If a hoist rope goes slack, its turns must not jump out of the drum's grooves. We need a fixed guard under each drum, 24 a year. Measure sideways from the flat face of the bearing pedestal, and downward from the drum's axis. The grooves run from 96 to 166 mm off that face, and the 12 mm rope's outside lies at 146 mm radius. The grooves are 4.5 mm deep. Between them and the pedestal turns a flange of 328 mm diameter, from 66 to 74 mm off the face.

The pedestal's face starts 142 mm below the axis and goes on for 250 mm. The guard only meets loose rope, never the hung load.

A turn has to rise 4.5 mm to leave its groove, so the guard must stand closer than that. I set its edge 3 mm from the rope, at 149 mm below the axis.

The plate reaches 170 mm from the pedestal, just past the last groove. On its way it must pass the flange, whose radius is 164 mm. So its first 96 mm lie 24 mm lower, at 173 mm, which leaves 9 mm under the flange; then it steps up to the rope.

It is a cantilever with a tapered underside: 56 mm deep at the weld, 33 just before the step and 40 at the tip. At 12 mm thick it stands up to loose rope and to knocks during rope changes. Laser cutting makes the stepped outline in one go from S355, and it is welded straight to the pedestal.

The part in CadQuery (millimetres):

```python
"""Rope guard. x runs from the pedestal in under the drum, y up from the edge that faces the rope."""

import cadquery as cq

ROPE_Y = 350
DRUM_PITCH_D = 280
DRUM_FLANGE_D = 328
DRUM_GROOVED = (-14, 56)
ROPE_GUARD = (170, 80, 12)  # w, h, t: a plate, centred on its own xy plane
PEDESTAL_W = 120
PEDESTAL_Y = 520

w, h, t = ROPE_GUARD
step, dip = PEDESTAL_Y - PEDESTAL_W / 2 - ROPE_Y + DRUM_GROOVED[0], (DRUM_FLANGE_D - DRUM_PITCH_D) / 2

result = (
    cq.Workplane("XY")
    .polyline([(0, -dip), (step, -dip), (step, 0), (w, 0), (w, -h / 2), (0, -h)])
    .close()
    .extrude(t / 2, both=True)
)
```
